All supply lines of a welding robot except the welding current enter through one plate at the back of its cast base, and customers plug and unplug them by hand. Measured from the base's centreline and the floor, the plate closes a window 176 mm wide between heights 16 and 122, on a flat face 206 mm wide from 3 to 137. The face has M5 threads at ±95 and heights 14, 69 and 124. Seen from inside the base, the plate carries two 16B connector housings centred 25 mm left of the centreline at heights 100 and 42. Each needs an 86 × 35 mm opening and has four M4 screw holes on 103 × 32 mm, under a 5 mm foot. An M10x1 gas coupling sits 62 mm right at height 72, and an M6 earth point above it at 100. The base must keep out dust and splashes (IP54), and 300 plates are needed a year.

The plate has to seal a window and hold two connectors against repeated plugging, with no loose nuts behind them. I make it flat, laser cut from 4 mm DC01. That thickness gives an M4 thread 4 / 0.7 = 5.7 turns, so the connectors screw on from outside. The earth point is tapped M6 in the same way.

The outline is 204 × 128 mm with 5 mm corners. It laps the window by 14 mm at the sides and 11 mm above and below, which leaves a continuous land for sealant and stays inside the cast face. Six 5.5 mm holes take the M5 screws. The gas coupling gets a 10.4 mm hole.

The two housings' openings leave a 23 mm bridge between them, so the plate stays stiff where it is pushed. It is tumbled and powder coated, with the threads masked. Masking the earth thread also keeps it conductive.

CAD program (OpenSCAD, mm):

```openscad
// Connector plate.

$fn = 96;
eps = 0.01;

M5_CLEARANCE = 5.5;

THICK_PLATE = 4;
CONNECTOR_PLATE = [[-102, 5], [102, 133]];  // opposite corners
CONNECTOR_PLATE_RADIUS = 5;
CONNECTORS = [[-25, 100], [-25, 42]];  // size 16B housings: power and brakes, encoders
CONNECTOR_CUT = [86, 35];
CONNECTOR_CUT_RADIUS = 3;
CONNECTOR_HOLES = grid([-51.5, 51.5], [-16, 16]);
EARTH_AT = [62, 100];
GAS_SUPPLY_AT = [62, 72];
GAS_HOLE = 10.4;
CONNECTOR_PLATE_SCREWS = grid([-95, 95], [14, 69, 124]);
CONNECTOR_SCREW = 4;
EARTH_SCREW = 6;

function grid(us, vs) = [for (u = us, v = vs) [u, v]];

module rounded(size, radius) {
    offset(r = radius)
        square([size.x - 2 * radius, size.y - 2 * radius], center = true);
}

module holes(points, d) {
    for (p = points)
        translate([p.x, p.y, -eps])
            cylinder(d = d, h = THICK_PLATE + 2 * eps);
}

difference() {
    translate((CONNECTOR_PLATE[0] + CONNECTOR_PLATE[1]) / 2)
        linear_extrude(height = THICK_PLATE)
            rounded(CONNECTOR_PLATE[1] - CONNECTOR_PLATE[0], CONNECTOR_PLATE_RADIUS);

    // windows and screws of the connectors
    for (at = CONNECTORS)
        translate(at) {
            translate([0, 0, -eps])
                linear_extrude(height = THICK_PLATE + 2 * eps)
                    rounded(CONNECTOR_CUT, CONNECTOR_CUT_RADIUS);
            holes(CONNECTOR_HOLES, CONNECTOR_SCREW);
        }

    holes([GAS_SUPPLY_AT], GAS_HOLE);
    holes(CONNECTOR_PLATE_SCREWS, M5_CLEARANCE);
    holes([EARTH_AT], EARTH_SCREW);
}
```
